- Lower cover of a robot's forearm under the elbow. It also houses the circuit board and sockets to which users connect a gripper.
- Datum: elbow axis, flat underside of the forearm; x points to the wrist.
- The forearm's skirt surrounds it, 17 mm deep at the elbow and sweeping up to nothing at x 106. The opening inside has a 49.5 mm radius round the axis and ends on a ledge 3 mm above the datum.
- Threads in the ledge: M3 at (−44.5, 0), (24, ±43.8) and (86, ±42).
- A flat lid continues from x 102.4.
- Board: 76 × 58 mm, centred at x 13, holes at (−21, ±25) and (47, ±25).
- Sockets facing down: three with 10 mm threads and one with 18 mm.
- Cables come down the elbow axis. The bench is 104 mm below the datum at the lowest position.
- Hands push and pull plugs here. 300 a year.

This cover has to fill a curved skirt, carry a board and take the push of plugs. At 300 a year I mill it from 6061 rather than pay for a moulding tool, and anodise it to match the arm.

The body is a shallow tub, 17 mm deep below the datum with a 3 mm floor. It follows the opening with a 0.35 mm gap. Its wrist end slopes from x 95 at the bottom to 102 at the top, where it meets the flat lid.

All four sockets stand in a row at x 72, beyond the board, so their backs and nuts stay free. The board rests on four bosses 6 mm high. Five M3 screws pass right through from below, so the pod comes off with its board and sockets in place.

A dome 13 mm deep rounds off the underside below the elbow. A well milled into it, 9 mm below the tub's floor, saves about 44 g.

The dome meets the flat underside 38 mm from the axis, and the 5 mm rounding at its foot ends at 41.0 mm. The 5.7 mm head of the screw at x −44.5 begins at 41.65 mm, so it sits flat with 0.6 mm to spare. If the dome met the underside at 40 mm, the rounding would reach 42.8 mm, and the head's edge would ride 0.13 mm up it.

The part in CadQuery (millimetres):

```python
"""Pod cover. The forearm's lower cover under the elbow: it holds the gripper's board and sockets."""

import math
import cadquery as cq

FORE_L = 275
PITCH = {3: 0.5, 4: 0.7, 5: 0.8, 6: 1.0}
CLEAR = {3: 3.4, 4: 4.5, 5: 5.5, 6: 6.6, 8: 9}
LID_T = 3.04
LID_GAP = 0.35
SMALL_R = 5
LOBE_R = 3.5
BOARD_EDGE = 4
UNITS = {"M8 socket": (10, 13, 3, 12, 8), "M16 socket": (18, 21, 4, 15, 14)}
UNIT_PLAY = 0.5
ELBOW_R = 52
WRIST_R = 44
SKIRT = 17
FORE_RIM = 2.5
FORE_LOBE = 7.5
POD_END, POD_R, DOME_R, DOME_FLAT, DOME_H = (95, 102), 6, 38, 18, 13  # the rounding at the dome's foot ends short of the rear screw's head
POD_WALL, POD_BOARD_Z, POD_WELL = 3, -8, (24, 9)
POD_SOCKETS = [(name, 72, v) for name, v in (("M8 socket", -29), ("M8 socket", -11), ("M8 socket", 7), ("M16 socket", 29))]
IO_SIZE, IO_AT = (76, 58), (13, 0)
IO_HOLES = [(a * (IO_SIZE[0] / 2 - BOARD_EDGE), b * (IO_SIZE[1] / 2 - BOARD_EDGE)) for a in (-1, 1) for b in (-1, 1)]


def on_wall(r0, r1, length, u, side, inward=0):
    """A point at station u of a tapered link's flank, so far in from it."""
    a = math.asin((r0 - r1) / length)
    return (u, side * ((r0 - inward) / math.cos(a) - u * math.tan(a)))


def fore_wall(u, side, inward):
    return on_wall(ELBOW_R, WRIST_R, FORE_L, u, side, inward)


POD_SCREWS = [(FORE_LOBE - ELBOW_R, 0)] + [fore_wall(u, side, FORE_LOBE) for u in (24, 86) for side in (-1, 1)]


def shifted(points, by):
    return [(x + by[0], y + by[1]) for x, y in points]


def drums(points, r, z0, z1):
    return cq.Workplane("XY", origin=(0, 0, z0)).pushPoints(points).circle(r).extrude(z1 - z0)


def hole(body, points, z, d, depth):
    return body.cut(drums(points, d / 2, z - depth, z))


def tapped(body, points, z, m, depth):
    """A blind thread has two pitches of tap drill under it."""
    body = hole(body, points, z, m, depth)
    return hole(body, points, z, m - PITCH[m], depth + 2 * PITCH[m])


def pod_outline(inset, end, r):
    """The elbow's round end and its two flanks, cut off square with rounded corners."""
    a = math.asin((ELBOW_R - WRIST_R) / FORE_L)
    r0 = ELBOW_R - inset
    x, y = r0 * math.sin(a), r0 * math.cos(a)
    return (
        cq.Sketch()
        .arc((x, y), (-r0, 0), (x, -y))
        .segment(fore_wall(end, -1, inset))
        .segment(fore_wall(end, 1, inset))
        .close()
        .assemble()
        .vertices(">X")
        .fillet(r)
        .reset()
    )


inset = FORE_RIM + LID_GAP
pod = (
    cq.Workplane("XY")
    .placeSketch(
        pod_outline(inset, POD_END[0], POD_R).moved(cq.Location(cq.Vector(0, 0, -SKIRT))),
        pod_outline(inset, POD_END[1], POD_R).moved(cq.Location(cq.Vector(0, 0, LID_T))),
    )
    .loft(ruled=True)
)

dome = (
    cq.Workplane("XZ")
    .moveTo(0, -SKIRT - DOME_H)
    .lineTo(DOME_FLAT, -SKIRT - DOME_H)
    .tangentArcPoint((DOME_R, -SKIRT), relative=False)
    .lineTo(DOME_R + 6, -SKIRT)
    .lineTo(DOME_R + 6, 1 - SKIRT)
    .lineTo(0, 1 - SKIRT)
    .close()
)
foot = dome.vertices(cq.selectors.NearestToPointSelector((DOME_R, 0, -SKIRT))).vals()
pod = pod.union(
    cq.Workplane("XZ")
    .add(dome.val().fillet2D(SMALL_R, foot))
    .toPending()
    .revolve(360, (0, 0), (0, 1))
)

room = (
    pod_outline(inset + POD_WALL, POD_SCREWS[3][0] - 4, SMALL_R)
    .push(POD_SCREWS[:3])
    .circle(LOBE_R, mode="s")
    .reset()
    .clean()
    .vertices()
    .filter(lambda v: min(math.hypot(v.X - x, v.Y - y) for x, y in POD_SCREWS[:3]) < LOBE_R + 0.01)
    .fillet(SMALL_R)
    .reset()
)
floor = cq.Workplane("XY", origin=(0, 0, POD_WALL - SKIRT))
depth = LID_T + SKIRT - POD_WALL
pod = pod.cut(floor.placeSketch(room).extrude(depth))
pod = pod.cut(
    floor.center(POD_END[0] - POD_WALL - 20, 0)
    .rect(40, 72)
    .extrude(depth)
    .edges("|Z")
    .fillet(SMALL_R)
)
pod = pod.cut(drums([(0, 0)], POD_WELL[0], POD_WALL - SKIRT - POD_WELL[1], 0))

pod = pod.union(drums(shifted(IO_HOLES, IO_AT), LOBE_R, POD_WALL - SKIRT, POD_BOARD_Z))
pod = tapped(pod, shifted(IO_HOLES, IO_AT), POD_BOARD_Z, 3, 6)
pod = hole(pod, POD_SCREWS, LID_T, CLEAR[3], SKIRT + LID_T + 2)
for name, u, v in POD_SOCKETS:
    pod = hole(pod, [(u, v)], POD_WALL - SKIRT, UNITS[name][0] + UNIT_PLAY, POD_WALL)

result = pod
```
